This housing collects water from a pump's impeller and turns its speed into pressure: 27 m³/h at a head of 41 m, about 4 bar. It must hold 10 bar, tested at 15; 1,500 a year. Count forwards from its rear joint. A back plate enters there with a 174.95 spigot 35.5 long, whose 3 mm O-ring lies 4.5 in, and is held by eight M8 studs on a 192 circle, the first at 22.5°. The impeller, 162 across with an outlet 8 wide centred at 46, turns anticlockwise seen from the front. Its front skirt runs in a pressed bronze ring, 84.09 across, from 65.5 to 77.5. The pipes are 2 NPT on the axis in front and 1-1/2 NPT straight up, directly above the axis. It may reach 165 to either side. It needs vent, drain and gauge points for 1/8 NPT plugs, also when mounted a quarter turn round.

A closed spiral with a bent outlet can only be cored, so this is a grey iron sand casting round one core. Joint face, 175 register and 84 ring seat are bored in one set-up, which centres the ring on the impeller.

The spiral starts at a tongue 88.5 from the axis, 7.5 clear of the impeller, and grows to a throat for about 11 m/s. The neck then widens and leans back until the outlet stands over the axis.

The tongue is the most stressed place: an estimated 90 MPa at 10 bar and 135 in the test at 15, where the iron breaks at about 250. It is 10 thick, with a round nose that flares into both walls. The pressure test must confirm it.

The register is bored 36.5 deep, 1 past the spigot's end, so no rough cast face can foul it. Stud holes are blind, so they can't leak.

Four plug bosses stand a quarter turn apart round the spiral, to put one near the top and one near the bottom however the casing is turned. The one on the right, seen from the front, is furthest out, 108 from the axis, because the waterway reaches 115.5 there. With the outlet turned to the right it is the drain, and leaves water 3 deep; at 83 from the axis it would leave 28. It stands on the spiral's crest, so its boss is 2 taller than the other three. Two more at the ports take gauges.

The model, in CadQuery:

```python
"""Casing. The origin lies on the shaft's axis in the volute's middle, 49 ahead of the rear joint; Z points forwards and Y up.

VOLUTE_AT, IMPELLER_AT, JOINT_AT and SPIGOT_END count from the motor's face, 59 behind the joint.
"""

from math import atan, cos, degrees, radians, sin, tan
import cadquery as cq

INCH = 25.4
LEAD = 1.5
STOCK = 2.5
LEAD_RISE = LEAD * tan(radians(30))
SCREW_D = 3 / 8 * INCH
SCREW_PITCH = INCH / 16
THREADS = {4: (0.7, 3.3), 5: (0.8, 4.2), 8: (1.25, 6.8), 10: (1.5, 8.5), SCREW_D: (SCREW_PITCH, 8)}  # pitch, tap drill
TAP_RUNOUT = 3  # pitches drilled beyond a blind thread
VOLUTE_AT = 108
SETBACK = 3  # impeller and waterway lie so far behind the volute's middle, which thickens its front wall
IMPELLER_AT = VOLUTE_AT - SETBACK
IMPELLER_D, VANE_W, SHROUD_T, SHROUD_SLOPE, SIDE_GAP = 162, 8, 4, 8, 2.5
SHROUD_BACK = -VANE_W / 2 - SHROUD_T
EYE_END = 30
RING_D = 84
RING_L = 12
JOINT_AT = 59
CASING_R = 104.5
SPIGOT_D = 175
SPIGOT_END = IMPELLER_AT + SHROUD_BACK - SIDE_GAP
STUDS = 8
STUD_CIRCLE = 192
STUD_D = 8
STUD_TAP_L = 14.5
CASING_BACK = JOINT_AT - VOLUTE_AT
REGISTER_L, RING_FLOOR, SUCTION_D = 18, EYE_END + 1.5 - SETBACK, 66
REGISTER_CUT = SPIGOT_END - JOINT_AT + 1  # bored on past the spigot's end, so that no cast face can foul it
TONGUE_R, TONGUE_ANGLE, TONGUE_NOSE = 88.5, 63, 6.5
THROAT_AT, THROAT_W, THROAT_R, THROAT_ARC = -6, 26, 17, 50
INLET_END, INLET_R, INLET_ROOT, INLET_ROOT_R = 84, 51, 27, 54
OUTLET_END, OUTLET_L, OUTLET_R = 189, 48, 32.5
INLET_THREAD, INLET_BORE, OUTLET_THREAD, OUTLET_BORE = 60.15, 56.6, 48.12, 44.6  # 2 NPT and 1-1/2 NPT: root and crest at the face
NPT_PITCH, NPT_SLOPE, NPT_FLAT, NPT_DEPTH = INCH / 11.5, 1 / 32, 0.084, 1.8  # ASME B1.20.1
NPT_TURNS, NPT_L, NPT_RUNOUT, NPT_CHAMFER = 10, 18, 3, 2
NPT_START, NPT_PHASE = (0.5 - NPT_TURNS) * NPT_PITCH, 180
NPT_ROOT_W = 0.4  # the thread's root is opened to the thinnest disc cutter
PLUG_D = 10.24
PLUG_OUT = 11
PLUG_TAP_L = 11
PLUG_DRILL_D = 8.7
PLUG_DRILL_L = 26
BOSS_D, BOSS_TOP, GAUGE_BOSS_TOP, GAUGE_BOSS_AT, BOSS_BLENDS = 25, 23.5, 34.5, 156, (2.5, 1, 1.5, 2.5, 2.5)
# Radius, angle and top of vents and drains; the first stands on the spiral's crest, so it is taller
VOLUTE_PLUGS = ((108, 0, BOSS_TOP + 2), (83, 90, BOSS_TOP), (92, 180, BOSS_TOP), (102, 270, BOSS_TOP))
PAD_W, PAD_TOP, INLET_PLUG_AT, INLET_PLUG_SEAT, PLUG_SEAT_D = 24, 63, 63, 53, 14
NECK_RIB_T, NECK_RIB = 9, ((-20, 144), (-29, 144), (-35, 136), (-58, 84), (-10, 84))
INLET_RIB_T, INLET_RIB_FOOT, INLET_RIB_END, RIB_BLEND = 8, 73, 44, 4
SPIRAL = [(70, 73, 107, 19.5), (100, 73, 107, 20), (130, 73, 107.5, 20), (160, 73, 109, 20.5),
          (190, 73, 111, 20.5), (220, 73, 113.5, 21), (250, 73, 116.5, 21.5), (280, 73, 120, 22),
          (310, 73, 127, 22), (340, 73, 130, 22.5), (360, 73, 131, 23), (380, 73, 130, 24), (400, 73, 129, 25.5)]
SPIRAL_ROOM = [(42, 78, 87, 7.5), (70, 78, 90.5, 7.5), (100, 78, 94, 8), (130, 78, 97, 8.5), (160, 78, 99, 9.5),
               (190, 78, 101, 10.5), (220, 78, 102.5, 11), (250, 78, 105, 11.5), (280, 78, 108, 11.5), (310, 78, 111, 11.5),
               (340, 78, 114, 11.5), (360, 80, 115.5, 11.5), (380, 84, 117, 12), (400, 93, 120, 14)]  # 11 m/s in the throat
NECK = [(57, 85, 50, 29, 26.5), (34, 100, 47, 30, 27.5), (14, 114, 32, 32, 28.5), (3, 130, 16, 30, 29), (0, 148, 0, 29, 29)]
NECK_ROOM = [(62, 91.5, 52, 11.5, 17), (39, 106, 52, 14, 19), (17, 120, 38, 17.5, 20.5), (4, 135, 17, 20, 21.5),
             (0, 152, 0, 22, 22), (0, 165, 0, 22.5, 22.5)]


def polar(radius, angle):
    return radius * cos(radians(angle)), radius * sin(radians(angle))


FRONT_PLUGS = [cq.Location((0, GAUGE_BOSS_AT, GAUGE_BOSS_TOP)),
               *(cq.Location((*polar(radius, angle), top)) for radius, angle, top in VOLUTE_PLUGS)]
INLET_PLUG = cq.Location((0, INLET_PLUG_SEAT, INLET_PLUG_AT), (1, 0, 0), -90)
INLET, OUTLET = cq.Location((0, 0, INLET_END)), cq.Location((0, OUTLET_END, 0), (1, 0, 0), -90)


def turned(*corners, on="XZ"):
    """A closed half section, by default (r, z), revolved about its upright axis; a third number rounds that corner."""
    points = [corner[:2] for corner in corners]
    sketch = cq.Sketch().polygon([*points, points[0]])
    for u, v, radius in (corner for corner in corners if len(corner) == 3):
        sketch = sketch.reset().vertices(cq.selectors.NearestToPointSelector((u, v, 0))).fillet(radius)
    return cq.Workplane(on).placeSketch(sketch.reset()).revolve(360, (0, 0, 0), (0, 1, 0))


def ovals(spiral, neck=(), setback=0):
    """The sections of a duct that runs round the volute and up the neck; it starts so far behind the middle."""
    rows = [(*polar((r0 + r1) / 2, angle), angle, (r1 - r0) / 2, width) for angle, r0, r1, width in spiral]
    sections = []
    for n, (x, y, lean, length, width) in enumerate([*rows, *neck]):
        points = [cq.Vector(-length * u, 0, width * v) for u, v in (polar(1, angle) for angle in range(0, 360, 30))]
        oval = cq.Edge.makeSpline(points, periodic=True, parameters=list(range(len(points) + 1)))
        place = cq.Location((x, y, setback * min(n / len(rows) - 1, 0)), (0, 0, 1), lean)
        sections.append(cq.Wire.assembleEdges([oval]).moved(place))
    return sections


def shroud(radius, ahead=0):
    """The point (r, z) on the wet side of the impeller's front shroud, or so far ahead of it."""
    return radius, VANE_W / 2 + ahead + (IMPELLER_D / 2 - radius) * tan(radians(SHROUD_SLOPE))


def blend(body, part, radius, where=lambda middle: True):
    """Joins the part to the body and rounds the edges where they meet, if their middles are wanted."""
    old = cq.Compound.makeCompound(body.edges().vals() + part.edges().vals())

    def is_new(edge):
        middle = edge.positionAt(0.5)
        return where(middle) and cq.Vertex.makeVertex(*middle.toTuple()).distance(old) > 1e-3

    return body.union(part).edges().filter(is_new).fillet(radius)


def casing_outside():
    r = BOSS_D / 2
    boss = turned((0, 0), (r, 0, 1), (r + 0.5, -6, 6), (r + 2, -15), (0, -15))
    rib_middle = cq.Wire.makePolygon([cq.Vector(*point) for point in NECK_RIB], close=True)
    rib_back = (rib_middle.offset2D(-NECK_RIB_T / 2 * tan(radians(12)), "intersection")[0]
                .moved(cq.Location((0, 0, -NECK_RIB_T / 2))))
    rib = (cq.Workplane("XY").polyline(NECK_RIB).close().extrude(NECK_RIB_T / 2, taper=12)
           .union(cq.Solid.makeLoft([rib_middle, rib_back])))
    body = turned((0, CASING_BACK), (CASING_R, CASING_BACK), (CASING_R + 1, 0), (90, 18.5), (81, 18.5, 25),
                  (INLET_ROOT_R, INLET_ROOT, 6), (INLET_R, INLET_END, 1.5), (0, INLET_END))
    for sections in ([(15, PAD_W, 40, PAD_TOP), (INLET_END - 2, PAD_W - 3, 40, INLET_R + 0.5)],  # pad over the inlet
                     [(INLET_ROOT - 9, INLET_RIB_T, -INLET_RIB_FOOT - 3, -40), (INLET_RIB_END, INLET_RIB_T - 2, -51, -40)]):  # rib under it
        wires = []
        for z, width, y0, y1 in sections:
            rectangle = cq.Workplane("XY", origin=(0, (y0 + y1) / 2, z)).rect(width, y1 - y0).val()
            face = cq.Face.makeFromWires(rectangle)
            wires.append(face.fillet2D(2, face.Vertices()).outerWire())
        body = blend(body, cq.Workplane(obj=cq.Solid.makeLoft(wires)), RIB_BLEND,
                     lambda middle: middle.z < INLET_RIB_END)
    body = (
        body.union(cq.Solid.makeLoft(ovals(SPIRAL[:8])))
        .union(cq.Solid.makeLoft(ovals(SPIRAL[7:], NECK)))
        .union(turned((0, OUTLET_END), (OUTLET_R, OUTLET_END, 1.5), (OUTLET_R, OUTLET_END - OUTLET_L, 2),
                      (0, OUTLET_END - OUTLET_L - 12), on="XY"))
    )
    body = blend(body, rib, RIB_BLEND, lambda middle: middle.Length < CASING_R + RIB_BLEND)
    for plug, radius in zip(FRONT_PLUGS, BOSS_BLENDS):
        body = blend(body, cq.Workplane(obj=boss.val().moved(plug)), radius)
    return body


def casing_room():
    """The cored waterway: inlet, impeller chamber, spiral and diffuser, before its seats are bored."""
    register, seat, inlet, outlet = (d / 2 - STOCK for d in (SPIGOT_D, RING_D, INLET_BORE, OUTLET_BORE))
    relief, land, gap = OUTLET_THREAD / 2 + 0.5, OUTLET_END - NPT_L, SHROUD_T + SIDE_GAP - SETBACK
    # the throat leaves the tongue 10 thick, with a round nose that flares into both walls
    nose = TONGUE_R + TONGUE_NOSE
    throat = (
        cq.Workplane("XZ").moveTo(0, THROAT_AT).slot2D(2 * TONGUE_R, THROAT_W)
        .revolve(360, (nose, 0, 0), (nose, 1, 0))
        .intersect(cq.Workplane("XZ").moveTo(TONGUE_R, THROAT_AT).circle(THROAT_R)
                   .revolve(THROAT_ARC, (0, 0, 0), (0, -1, 0)))
        .rotate((0, 0, 0), (0, 0, 1), TONGUE_ANGLE)
    )
    return (
        turned((0, CASING_BACK), (register, CASING_BACK), (register, CASING_BACK + REGISTER_L - STOCK),
               (TONGUE_R, CASING_BACK + REGISTER_L + 1.5), (*shroud(TONGUE_R, gap), 3), (*shroud(seat + 7, gap), 3),
               (seat, RING_FLOOR - RING_L + 1), (seat, RING_FLOOR - STOCK, 2.5), (SUCTION_D / 2, RING_FLOOR - STOCK),
               (SUCTION_D / 2, INLET_END - NPT_L - 3, 3), (inlet, INLET_END - NPT_L), (inlet, INLET_END), (0, INLET_END))
        .union(cq.Solid.makeLoft(ovals(SPIRAL_ROOM, NECK_ROOM, SETBACK)))
        .union(turned((0, land - 15), (outlet, land - 15), (relief, land - 8), (relief, land - 2), (outlet, land),
                      (outlet, OUTLET_END), (0, OUTLET_END), on="XY"))
        .union(throat)
    )


def flank_depth(width):
    """How far from its root an NPT groove has this width."""
    return (width - NPT_FLAT) / 2 / tan(radians(30))


def pipe_thread(major):
    """The groove of a female NPT thread whose mouth lies at the origin."""
    root, cone = major / 2 + NPT_START * NPT_SLOPE, atan(NPT_SLOPE)
    half = [(0, NPT_ROOT_W / 2), (flank_depth(NPT_ROOT_W), NPT_ROOT_W / 2), (NPT_DEPTH, NPT_FLAT / 2 + NPT_DEPTH * tan(radians(30)))]
    groove = cq.Wire.makePolygon(
        [cq.Vector(root - depth, 0, NPT_START + side * w) for side in (1, -1) for depth, w in half[::side]], close=True)
    helix = cq.Wire.makeHelix(NPT_PITCH / cos(cone), NPT_TURNS * NPT_PITCH, root, cq.Vector(0, 0, NPT_START),
                              cq.Vector(0, 0, 1), angle=degrees(cone)).Edges()[0]
    ends = [helix.paramAt(k / NPT_TURNS) for k in range(NPT_TURNS + 1)]
    turns = cq.Wire.assembleEdges([helix.trim(u0, u1) for u0, u1 in zip(ends, ends[1:])])
    return cq.Solid.sweep(groove, [], turns, True, True).moved(cq.Location((0, 0, 0), (0, 0, 1), NPT_PHASE))


back = cq.Workplane("XY", origin=(0, 0, CASING_BACK))
casing = (
    casing_outside()
    .cut(casing_room())
    .cut(back.circle(SPIGOT_D / 2).extrude(REGISTER_CUT))
    .cut(cq.Solid.makeCone(SPIGOT_D / 2 + LEAD_RISE, SPIGOT_D / 2, LEAD, cq.Vector(0, 0, CASING_BACK)))
)
pitch, drill = THREADS[STUD_D]
for d, depth in ((drill, STUD_TAP_L + TAP_RUNOUT * pitch), (STUD_D, STUD_TAP_L)):
    casing = casing.cut(back.polarArray(STUD_CIRCLE / 2, 180 / STUDS, 360, STUDS).circle(d / 2).extrude(depth))
casing = (
    casing.cut(cq.Workplane("XY").circle(RING_D / 2).extrude(RING_FLOOR))
    .cut(cq.Solid.makeCylinder(PLUG_SEAT_D / 2, PLUG_OUT).moved(INLET_PLUG))
)
for plug in (*FRONT_PLUGS, INLET_PLUG):
    for d, depth in ((PLUG_DRILL_D, PLUG_DRILL_L), (PLUG_D, PLUG_TAP_L)):
        casing = casing.cut(cq.Solid.makeCylinder(d / 2, depth, cq.Vector(0, 0, -depth)).moved(plug))
for port, major, bore in ((INLET, INLET_THREAD, INLET_BORE), (OUTLET, OUTLET_THREAD, OUTLET_BORE)):
    groove, length = pipe_thread(major), NPT_L + NPT_RUNOUT
    taper = cq.Solid.makeCone(bore / 2 - length * NPT_SLOPE, bore / 2, length, cq.Vector(0, 0, -length))
    chamfer = cq.Solid.makeCone(bore / 2 - NPT_CHAMFER, bore / 2 + NPT_CHAMFER, 2 * NPT_CHAMFER,
                                cq.Vector(0, 0, -2 * NPT_CHAMFER))
    for tool in (taper, chamfer, groove):
        casing = casing.cut(tool.moved(port))

result = casing
```
